This plate closes a motor's rear, carries its rear bearing and separates it from the controller. Datum: motor housing's rear face on the axis; z forward, y up.

Ahead:
- housing bore 90 H7, 2 mm O-ring; M4 threads (±28.5, ±43)
- bearing 35 × 11, front face z 13, 50 N radial; spring 1.7 high behind it; shaft 12
- Hall board's M3 standoffs: z 8, radius 30, 50° and 130°

Behind:
- controller housing: face z −6, bore 88, 3.5 deep, foam gasket round the bore; M5 screws pass at (±41.5, ±28.5)
- encoder, on z −9: M2.5 (±10.48, 14.6), 2 mm dowels (±8.64, 19.35); its cover: M3 (±19.5, 0)
- 4 mm pins for boards: (±10, −38.5)

Grommets, radius 31.5: 160°, hole 12, panel 3; 20°, hole 8, panel 1.5. Dowel 3 mm: (0, −49.8). Outline: 106.7 square, clear of 9.45 radius about an 88.9 square. 400 yearly.

Spigots on both sides and a bearing hub ask for turning, so I start from 6061 flat bar and mill the outline and holes afterwards. The front spigot and the bearing seat are turned from the same side, which keeps the bearing true to the housing.

The hub is 42 across, 3.5 mm of wall round the seat. The seat is 12.7 deep, just the bearing and its spring, so the bearing can float. The shaft passes a 13 mm hole.

Through both spigots the plate is 17 thick, far too much for a grommet. Two curved pockets, 18 wide, are milled from the front and leave 3 mm at the back; a spot face thins this to 1.5 for the small grommet. The pockets stop short of the bottom, where the board pins need solid metal.

The M4 heads sink into counterbores 2.5 deep, so that the controller housing seats flat. The O-ring groove squeezes the 2 mm cord by a fifth.

CAD program (CadQuery, mm):

```python
"""Rear shield."""

import math
import cadquery as cq

FRAME = 106.7  # NEMA 42 square
FACE_W = 70  # each face, between the corner channels
SHIELD_T = 6
RIB_R = 0.5
BOLT_SQUARE = 88.9
CHANNEL_R = (BOLT_SQUARE - FACE_W) / 2  # the channels are concentric with the bolts
LEAD_IN = 0.5  # chamfer of bores and spigots
TAP_DRILL = {2.5: 2.05, 3: 2.5, 4: 3.3, 5: 4.2}
PITCH = {2.5: 0.45, 3: 0.5, 4: 0.7, 5: 0.8}
CLEAR = {3: 3.4, 4: 4.5, 5: 5.5}
CORNER_A, CORNER_B = 28.5, 41.5  # two screws flank each corner channel
END_SCREWS = [(sx * CORNER_A, sy * CORNER_B) for sx, sy in ((1, 1), (-1, 1), (-1, -1), (1, -1))]
TIE_SCREWS = [(sx * CORNER_B, sy * CORNER_A) for sx, sy in ((1, 1), (-1, 1), (-1, -1), (1, -1))]
PLATE_B = 43  # the M4 screws stand further out, to leave room for the controller housing's gasket
PLATE_SCREWS = [(x, math.copysign(PLATE_B, y)) for x, y in END_SCREWS]
BUTTON_BORE, BUTTON_DEPTH = 8, 2.5  # counterbore for an M4 button screw
SEAT_D = 90
SPIGOT_PLAY, SPIGOT_L = 0.07, 8
DOWEL_AT = (0, -49.8)
DOWEL_D = 3
DOWEL_DRILL = 2.8
REAM_ALLOWANCE = DOWEL_D - DOWEL_DRILL
ORING_AT = 2.5
ORING_ROOM, ORING_GROOVE_W = 1.6, 2.7  # 20 % squeeze
REAR_BEARING = (15, 35, 11)
WAVE_H = 1.7
HUB_D, HUB_L, TAIL_HOLE = 42, 13, 13  # bearing hub, ahead of the plate
BACK_REGISTER_D = 88
BACK_SPIGOT_D, BACK_SPIGOT_L = BACK_REGISTER_D - 0.1, 3
POCKET_R, POCKET_W, POCKET_ARCS = 31.5, 18, ((160, 225), (315, 380))  # the pockets leave a web for the grommets, and metal round the stack pins
PHASE_ANGLE, SENSOR_ANGLE = 160, 20  # where the leads pass
PHASE_GROMMET = dict(hole=12, bore=8, od=16, lip=2, panel=BACK_SPIGOT_L)
SENSOR_GROMMET, SPOT_FACE_D = dict(hole=8, bore=5, od=12, lip=1.8, panel=1.5), 14
STACK_PINS = [(-10, -38.5), (10, -38.5)]  # they carry the board stack while it is plugged up and the housing goes over it
STACK_PIN_D = 4
STACK_PIN_IN = 9
HALL_SCREW_R = 30
HALL_SCREW_ANGLES = (50, 130)
STUD_THREAD = 7
HEAD_SCREWS = [(-10.48, 14.6), (10.48, 14.6)]
HEAD_THREAD = 4.6
HEAD_DOWELS = [(-8.64, 19.35), (8.64, 19.35)]
HEAD_DOWEL_D = 2
HEAD_DOWEL_L = 6
CAP_SCREWS = [(-19.5, 0), (19.5, 0)]
CAP_THREAD = 6.5


def polar(r, angle):
    return r * math.cos(math.radians(angle)), r * math.sin(math.radians(angle))


HALL_SCREWS = [polar(HALL_SCREW_R, a) for a in HALL_SCREW_ANGLES]
GROMMETS = [polar(POCKET_R, a) for a in (PHASE_ANGLE, SENSOR_ANGLE)]


def drill_depth(size, thread):
    """The full diameter of a tap drill goes two pitches past the thread."""
    return thread + 2 * PITCH[size]


def tapped(size, thread):
    """A blind tapped hole down from z = 0: thread, tap drill and its point."""
    r, deep = TAP_DRILL[size] / 2, drill_depth(size, thread)
    return turned([(0, 0), (size / 2, 0), (size / 2, -thread), (r, -thread), (r, -deep), (0, -deep - r * math.tan(math.radians(20)))])


def drilled(d, deep):
    """A blind hole down from z = 0, with the drill's point."""
    return turned([(0, 0), (d / 2, 0), (d / 2, -deep), (0, -deep - d / 2 * math.tan(math.radians(20)))])


def reamed(d, deep):
    """A blind hole for a dowel down from z = 0: reamed to deep, and drilled 1 further."""
    return drilled(d - REAM_ALLOWANCE, deep + 1).union(cq.Workplane("XY").circle(d / 2).extrude(-deep))


def turned(points):
    """A turned piece, from half of its section as (radius, z)."""
    return cq.Workplane("XZ").polyline(points).close().revolve(360, (0, 0), (0, 1))


def plate():
    """The square with its four corner channels."""

    def reach(edge):
        return max(abs(edge.Center().x), abs(edge.Center().y))

    return (
        cq.Workplane("XY")
        .rect(FRAME, FACE_W)
        .extrude(-SHIELD_T)
        .union(cq.Workplane("XY").rect(FACE_W, FRAME).extrude(-SHIELD_T))
        .edges("|Z")
        .filter(lambda e: reach(e) < BOLT_SQUARE / 2)
        .fillet(CHANNEL_R)
        .edges("|Z")
        .filter(lambda e: reach(e) > BOLT_SQUARE / 2 + 0.1)
        .fillet(RIB_R)
    )


def spigot(bore, z, way):
    """A spigot for that bore, with its O-ring groove, from the shoulder at z: (radius, z)."""
    r, groove = (bore - SPIGOT_PLAY) / 2, bore / 2 - ORING_ROOM
    steps = [(r, 0), (r, ORING_AT), (groove, ORING_AT), (groove, ORING_AT + ORING_GROOVE_W), (r, ORING_AT + ORING_GROOVE_W), (r, SPIGOT_L - LEAD_IN), (r - LEAD_IN, SPIGOT_L)]
    return [(a, z + way * b) for a, b in steps]


def pocket(start, end):
    """A curved slot down from the spigot's face to the back of the plate."""
    inner, outer, middle = POCKET_R - POCKET_W / 2, POCKET_R + POCKET_W / 2, (start + end) / 2
    return (
        cq.Workplane("XY", origin=(0, 0, SPIGOT_L))
        .moveTo(*polar(outer, start))
        .threePointArc(polar(outer, middle), polar(outer, end))
        .tangentArcPoint(polar(inner, end), relative=False)
        .threePointArc(polar(inner, middle), polar(inner, start))
        .tangentArcPoint(polar(outer, start), relative=False)
        .close()
        .extrude(-(SPIGOT_L + SHIELD_T))
    )


seat, floor, back = REAR_BEARING[1] / 2, HUB_L - REAR_BEARING[2] - WAVE_H, -SHIELD_T - BACK_SPIGOT_L

shield = (
    plate()
    .union(turned([(0, 0), *spigot(SEAT_D, 0, 1), (HUB_D / 2, SPIGOT_L), (HUB_D / 2, HUB_L - LEAD_IN), (HUB_D / 2 - LEAD_IN, HUB_L), (0, HUB_L)]))
    .union(turned([(0, -SHIELD_T), (BACK_SPIGOT_D / 2, -SHIELD_T), (BACK_SPIGOT_D / 2, back + LEAD_IN), (BACK_SPIGOT_D / 2 - LEAD_IN, back), (0, back)]))
    .cut(turned([(0, HUB_L), (seat + LEAD_IN, HUB_L), (seat, HUB_L - LEAD_IN), (seat, floor), (TAIL_HOLE / 2, floor), (TAIL_HOLE / 2, back), (0, back)]))
)
for start, end in POCKET_ARCS:
    shield = shield.cut(pocket(start, end))

shield = (
    shield.copyWorkplane(cq.Workplane("XY", origin=(0, 0, HUB_L)))
    .pushPoints([GROMMETS[0]])
    .hole(PHASE_GROMMET["hole"])
    .pushPoints([GROMMETS[1]])
    .hole(SENSOR_GROMMET["hole"])
    .pushPoints([DOWEL_AT])
    .hole(DOWEL_D)
    .pushPoints(TIE_SCREWS)
    .hole(CLEAR[5])
)
shield = shield.cut(
    cq.Workplane("XY", origin=(0, 0, back))
    .pushPoints([GROMMETS[1]])
    .circle(SPOT_FACE_D / 2)
    .extrude(BACK_SPIGOT_L - SENSOR_GROMMET["panel"])
)
shield = (
    shield.copyWorkplane(cq.Workplane(cq.Plane((0, 0, -SHIELD_T), (1, 0, 0), (0, 0, -1))))
    .pushPoints(PLATE_SCREWS)
    .cboreHole(CLEAR[4], BUTTON_BORE, BUTTON_DEPTH)
)

for x, y in HALL_SCREWS:
    shield = shield.cut(tapped(3, STUD_THREAD).translate((x, y, SPIGOT_L)))
for places, hole in ((HEAD_SCREWS, tapped(2.5, HEAD_THREAD)), (CAP_SCREWS, tapped(3, CAP_THREAD)),
                     (HEAD_DOWELS, reamed(HEAD_DOWEL_D, HEAD_DOWEL_L)), (STACK_PINS, reamed(STACK_PIN_D, STACK_PIN_IN + 1))):
    upward = hole.rotate((0, 0, 0), (1, 0, 0), 180)
    for x, y in places:
        shield = shield.cut(upward.translate((x, y, back)))

result = shield
```
